Insulating body of a blind-mating two-pole 48 V server connector; 50,000 a year. Origin on its axis: x right, y towards the busbar, z up, in mm.
- Blade 6 thick, edge stopping at y 6.3–8.5, in a cage 19.4 wide. Gather both from 2.5 aside.
- Panel from y 1.3: cut-out 25.2×28.2, notch 9×3.5 above, tongue 5.2×2 below. Must not seat inverted.
- Bushes at x ±21: shoulder 4×8.5, flange 9×15. Float 2.5 sideways, 1.5 vertically.
- Poles, from behind: plates x ±5.7–7.7, y −10.5 to −1, 19.4 high; rivet heads to x ±9.2; fingers 16.7 high to y 26.6, tips resting at x ±4.25.
- Earth springs: three fingers a side, 4 wide, pitch 7, at x ±8.9; foot on y 0, holes 1.7 at x ±12.2, z ±3.5; clasps at x ±13.3–18.3, z ±10.7, hooked 35° from y −6.
- Cover from y −7: inside x −11.2, z ±10.2, open right except a post beyond x 11.2, z ±3.6; snap grooves 0.65 deep from y −9.5 back, and from x −2.8 rightwards.
- 60 N push; 136 N on either plate, rearwards or sideways, partly through the cover; V-0.

Blade and cage leave room for two prongs, one each side of the blade. Their noses gather from 3.1 aside, and the slot widens from 6.4 at its floor to 6.8 near the mouth.

I mould it in PA6-GF30 V0, drawn along the prongs with 0.5° draft. Two slides form the snap barbs and the back of the key. The cover backs the plates and hangs on the two barbs, each 7.5 long and 0.55 deep in its hold. They span x −2.5 to 5, so 136 N rearwards on the left plate, at x −6.7, tips the cover about its right rim at x 13, and their left ends hold 136 × 19.7 / 15.5 = 173 N. If a third of their length bears, that is 63 MPa, against some 100 that the moist material stands at room temperature and clearly less when warm. The snap is thus still to be proved: push out the left plate on the first mouldings, moist and at 75 °C.

Forked ears take the bushes: slots 8.2 high give 2.1 up and down, and their roots allow 3 sideways. The ears are cored 5 deep from behind to keep the walls near 1.6. Bosses 1.3 high ride on the panel and leave the earth springs room.

The key rises 3.5 and the keyway is 2 deep; inverted, the body is 1.2 too high to pass the tongue.

Each pole's pocket has a lip that stops the finger tips at x 4.25, and a drafted slot that wedges the plate. Two studs a side are staked over the earth springs.

The model, in FreeCAD:

```python
"""Housing."""

import FreeCAD as App
import Part
from FreeCAD import Vector
from math import pi, radians, sqrt, tan

WIDTH, HEIGHT, CORNER, DRAFT = 26, 24, 0.8, 0.5
SEAM_Y = -7
WALL = 1.8
FILLET = 0.5
EDGE_R = 0.3
PLAY = 0.1
SLOT_FLOOR_Y = 4
PRONG = [(3.2, SLOT_FLOOR_Y), (3.4, 27.5), (6.1, 30.5), (6.6, 30.5), (9.1, 27.5), (9.4, 0)]  # the nose gathers blade and cage from 3 aside
POCKET_X, POCKET_Y, POCKET_H = (1, 6.3), 27.1, 17.4  # room of the contact fingers
LIP_X, LIP_Y, LIP_LEAD = 4.25, 25, 0.6  # the long fingers' tips press on the back of this lip
GROOVES = [(8.9, 0, 4.4), (7.2, 22, 4.9)]  # under each ground finger, and deeper under its tip: floor x, start y, width
GROOVE_REACH = 2
KEY_W, KEY_Y, KEY_H, KEY_R, KEY_RIB, KEY_TIP_Y = 11, (-5, -2), 3.5, 0.4, 2.6, 3.5
KEYWAY_W, KEYWAY_H = 11.8, 2
FLOAT_X, FLOAT_Z, BUSH_X, SHOULDER_D, SHOULDER_L, SHOULDER_PLAY = 3, 2, 21, 4, 8.5, 0.2
SPAN, EAR_H, EAR_R = 52, 22, 4
EAR_SLOT, EAR_SLOT_X = SHOULDER_D + 2 * (FLOAT_Z + PLAY), BUSH_X - SHOULDER_D / 2 - FLOAT_X
EAR_WALL, EAR_CORE_DEPTH = 1.6, 5
BOSS_D, BOSS_Z, BOSS_H = 3, 8.7, SEAM_Y + SHOULDER_L - SHOULDER_PLAY  # four bosses ride on the panel, so it can't crush the ground springs
SPIGOT_Y = -11.7
BARB_X = (-2.5, 5)
BARB_Y = -9.6
BARB = 0.65
RIB = 1.2
RIB_Z = 3
LEAD = 0.4
POST_H = 2 * RIB_Z + RIB  # the cover's post reaches into the spigot's side, and takes a push along the cables
PLATE_T = 2
PLATE_X = 5.7
HEAD_Y = (-10.5, -1)
HEAD_H = 19.4
RIVET_HEAD_H = 1.5
FINGERS = 5
FINGER_W = 2.7
SLIT = 0.8
LEAF_H = FINGERS * (FINGER_W + SLIT) - SLIT
GROUND_T = 0.5
GROUND_PITCH = 7
SPINE_X = (10.6, 13.8)
STUD_D = 1.6
STUD_HEAD = 2.8
STUD_HEAD_H = 0.6
STUD_X = sum(SPINE_X) / 2
CLASP_X, CLASP_Z, CLASP_R, HOOK_Y, HOOK_ANGLE = (13.3, 18.3), 10.7, 1.5, -6, 35  # two clasps snap over the ear
HOOK_DROP = (HOOK_Y - SEAM_Y) * tan(radians(HOOK_ANGLE))

ORIGIN, X_AXIS, Y_AXIS, Z_AXIS = Vector(0, 0, 0), Vector(1, 0, 0), Vector(0, 1, 0), Vector(0, 0, 1)


def between(x0, x1, y0, y1, r=0):
    """A rectangle by its sides, as corners (x, y, radius)."""
    return [(x0, y0, r), (x1, y0, r), (x1, y1, r), (x0, y1, r)]


def outline(corners, inset=0):
    """The wire round counterclockwise, right-angled corners (x, y, radius), moved inwards by inset."""
    points = [Vector(x, y, 0) for x, y, r in corners]
    bends = []
    for i, (x, y, r) in enumerate(corners):
        back = (points[i - 1] - points[i]).normalize()
        ahead = (points[(i + 1) % len(points)] - points[i]).normalize()
        turn = 1 if back.cross(ahead).z < 0 else -1  # -1 at a reentrant corner
        corner = points[i] + (back + ahead) * (turn * inset)
        if r:
            r -= turn * inset
        bends.append((r, corner + back * r, corner + (back + ahead) * (r * (1 - sqrt(0.5))), corner + ahead * r))
    edges = []
    for i, (r, start, middle, end) in enumerate(bends):
        edges.append(Part.LineSegment(bends[i - 1][3], start).toShape())
        if r:
            edges.append(Part.Arc(start, middle, end).toShape())
    return Part.Wire(edges)


def drafted(corners, y, depth, draft=DRAFT):
    """An outline across the prongs at y, extruded to the rear by depth; the draft narrows its far end."""
    start = outline(corners)
    end = outline(corners, abs(depth) * tan(radians(draft)))
    start.Placement = App.Placement(Vector(0, y, 0), App.Rotation(X_AXIS, 90))
    end.Placement = App.Placement(Vector(0, y - depth, 0), App.Rotation(X_AXIS, 90))
    return Part.makeLoft([start, end], True, True)


def prism(points, direction):
    """A polygon, extruded."""
    return Part.Face(Part.makePolygon(points + points[:1])).extrude(direction)


def pole_pocket():
    """The room of the right-hand pole in the housing."""
    pocket = drafted(between(*POCKET_X, -POCKET_H / 2, POCKET_H / 2, FILLET), POCKET_Y, POCKET_Y - SPIGOT_Y, -DRAFT)
    lip = prism(
        [Vector(x, y, -HEIGHT) for x, y in [
            (0, LIP_Y), (LIP_X - LIP_LEAD, LIP_Y), (LIP_X, LIP_Y + LIP_LEAD), (LIP_X, POCKET_Y + 1), (0, POCKET_Y + 1)]],
        Vector(0, 0, 2 * HEIGHT),
    )
    # the slot of the plate's head: it has no play where the contact force loads it, outside at the floor and inside at the rear,
    # and its draft wedges the plate; it runs out through the spigot
    inner, outer, lean = PLATE_X, PLATE_X + PLATE_T, (HEAD_Y[1] - HEAD_Y[0]) * tan(radians(DRAFT))
    slot = prism(
        [Vector(x, y, -HEIGHT / 2) for x, y in [
            (outer, HEAD_Y[1]), (inner + lean, HEAD_Y[1]), (inner, HEAD_Y[0]), (inner - LEAD, SPIGOT_Y),
            (outer + LEAD, SPIGOT_Y), (outer + lean, HEAD_Y[0])]],
        Vector(0, 0, HEIGHT),
    )
    end_z = (HEAD_H + 2 * PLAY + HEIGHT) / 2
    ends = [
        Part.makeBox(WIDTH, -SEAM_Y, HEIGHT, Vector(-WIDTH / 2, SEAM_Y, z - HEIGHT / 2))
        for z in (-end_z, end_z)
    ]
    # clears the rivets' heads
    rivets = drafted(
        between(PLATE_X + 1, PLATE_X + PLATE_T + RIVET_HEAD_H + 0.5, -LEAF_H / 2, LEAF_H / 2, FILLET),
        HEAD_Y[1] - WALL, HEAD_Y[1] - WALL - SPIGOT_Y, -DRAFT,
    )
    return pocket.cut(lip).fuse(slot.cut(ends)).fuse(rivets).removeSplitter()


def ear_outline(inset=0):
    """The right-hand forked ear, or what lies inset within its rim."""
    root_x = (WIDTH + PLAY) / 2 if inset else 0
    x, z = SPAN / 2 - inset, EAR_H / 2 - inset
    slot_x, slot_z = EAR_SLOT_X - inset, EAR_SLOT / 2 + inset
    return [
        (root_x, -z, 0), (x, -z, EAR_R - inset), (x, -slot_z, 1), (slot_x, -slot_z, 2 + inset),
        (slot_x, slot_z, 2 + inset), (x, slot_z, 1), (x, z, EAR_R - inset), (root_x, z, 0),
    ]


def stud(staked):
    """A stud on the flange as staked, or as moulded, with the same volume."""
    head = Part.makeCylinder(STUD_HEAD / 2, STUD_HEAD_H, Vector(0, GROUND_T, 0), Y_AXIS)
    head = head.makeFillet(EDGE_R, [max(head.Edges, key=lambda e: e.CenterOfMass.y)])
    extra = 0 if staked else head.Volume / (pi * STUD_D ** 2 / 4)
    pin = Part.makeCylinder(STUD_D / 2, GROUND_T + extra, ORIGIN, Y_AXIS)
    return pin.fuse(head) if staked else pin


staked = True

tip_y, spigot_z = max(y for x, y in PRONG), HEIGHT / 2 - WALL - PLAY

# flange and prongs
prongs = prism(
    [Vector(x, y, -HEIGHT) for x, y in [
        (0, SEAM_Y), (WIDTH, SEAM_Y), (WIDTH, 0), *PRONG[::-1], (0, SLOT_FLOOR_Y)]],
    Vector(0, 0, 2 * HEIGHT),
)
prongs = prongs.makeFillet(FILLET, [
    e for e in prongs.Edges
    if 1 < e.CenterOfMass.x < WIDTH / 2 and abs(e.CenterOfMass.z) < PLAY
])
prongs = prongs.fuse(prongs.mirror(ORIGIN, X_AXIS)).removeSplitter()
housing = drafted(
    between(-WIDTH / 2, WIDTH / 2, -HEIGHT / 2, HEIGHT / 2, CORNER), SEAM_Y, SEAM_Y - tip_y
).common(prongs)
for x, y, width in GROOVES:
    for z in (-GROUND_PITCH, 0, GROUND_PITCH):
        groove = drafted(between(x, x + GROOVE_REACH, z - width / 2, z + width / 2), y, y - tip_y, -DRAFT)
        housing = housing.cut([groove, groove.mirror(ORIGIN, X_AXIS)])

# forked ears, cored from the rear
ear = drafted(ear_outline(), SEAM_Y, SEAM_Y)
housing = housing.fuse(ear).fuse(ear.mirror(ORIGIN, X_AXIS))
core = drafted(ear_outline(EAR_WALL), SEAM_Y, -EAR_CORE_DEPTH)
housing = housing.cut([core, core.mirror(ORIGIN, X_AXIS)])

# seats of the ground springs' clasps
seats = prism(
    [Vector(CLASP_X[0] - PLAY, y, z) for y, z in [
        (1, 0), (1, HEIGHT), (SEAM_Y, HEIGHT), (SEAM_Y, CLASP_Z - HOOK_DROP), (HOOK_Y, CLASP_Z), (0, CLASP_Z), (0, 0)]],
    Vector(CLASP_X[1] - CLASP_X[0] + 2 * PLAY, 0, 0),
)
seats = seats.makeFillet(CLASP_R, [
    e for e in seats.Edges
    if abs(e.CenterOfMass.z - CLASP_Z) < PLAY and e.BoundBox.YLength < PLAY
])
seats = seats.fuse(seats.mirror(ORIGIN, Z_AXIS)).removeSplitter()
housing = housing.cut(seats).cut(seats.mirror(ORIGIN, X_AXIS))

# bosses and studs on the front
boss = Part.makeCone(BOSS_D / 2, BOSS_D / 2 - BOSS_H * tan(radians(DRAFT)), BOSS_H, ORIGIN, Y_AXIS)
boss = boss.makeFillet(FILLET, [max(boss.Edges, key=lambda e: e.CenterOfMass.y)])
for x in (-BUSH_X, BUSH_X):
    for z in (-BOSS_Z, BOSS_Z):
        housing = housing.fuse(boss.translated(Vector(x, 0, z)))
for x in (-STUD_X, STUD_X):
    for z in (-1, 1):
        housing = housing.fuse(stud(staked).translated(Vector(x, 0, z * GROUND_PITCH / 2)))

# key and keyway
key_rib = prism(
    [Vector(x, y, HEIGHT / 2 - 1) for x, y in [
        (-KEY_RIB / 2, KEY_Y[1]), (KEY_RIB / 2, KEY_Y[1]), (KEY_RIB / 2 - PLAY, KEY_TIP_Y), (PLAY - KEY_RIB / 2, KEY_TIP_Y)]],
    Vector(0, 0, KEY_H + 1),
)
key = Part.Face(outline(between(-KEY_W / 2, KEY_W / 2, *KEY_Y, FILLET))).extrude(Vector(0, 0, KEY_H + 1))
key = key.translated(Vector(0, 0, HEIGHT / 2 - 1)).fuse(key_rib).removeSplitter()
key = key.makeFillet(KEY_R, max(key.Faces, key=lambda f: f.CenterOfMass.z).Edges)
housing = housing.fuse(key)
keyway = between(-KEYWAY_W / 2, KEYWAY_W / 2, -HEIGHT / 2 - KEYWAY_H, -HEIGHT / 2 + KEYWAY_H, FILLET)
housing = housing.cut(drafted(keyway, 0, -tip_y, -DRAFT))

# spigot, with the wall that closes the cover's open side, the seat of its post, and two barbs
spigot_x, post_x, post_z = WIDTH / 2 - PLAY, WIDTH / 2 - WALL - PLAY, POST_H / 2 + PLAY
spigot = [
    (-post_x, -spigot_z, FILLET), (spigot_x, -spigot_z, FILLET),
    (spigot_x, -post_z, 0), (post_x, -post_z, 0), (post_x, post_z, 0), (spigot_x, post_z, 0),
    (spigot_x, spigot_z, FILLET), (-post_x, spigot_z, FILLET),
]
housing = housing.fuse(drafted(spigot, SEAM_Y, SEAM_Y - SPIGOT_Y))
barb = prism(
    [Vector(BARB_X[0], y, z) for y, z in [
        (SPIGOT_Y, spigot_z - 0.5), (BARB_Y, spigot_z - 0.5), (BARB_Y, spigot_z + BARB),
        (BARB_Y - 0.4, spigot_z + BARB), (SPIGOT_Y, spigot_z - PLAY)]],
    Vector(BARB_X[1] - BARB_X[0], 0, 0),
)
housing = housing.fuse(barb).fuse(barb.mirror(ORIGIN, Z_AXIS))

pocket = pole_pocket()
housing = housing.cut(pocket).cut(pocket.rotated(ORIGIN, Y_AXIS, 180))

result = housing.removeSplitter()
Part.show(result)
```
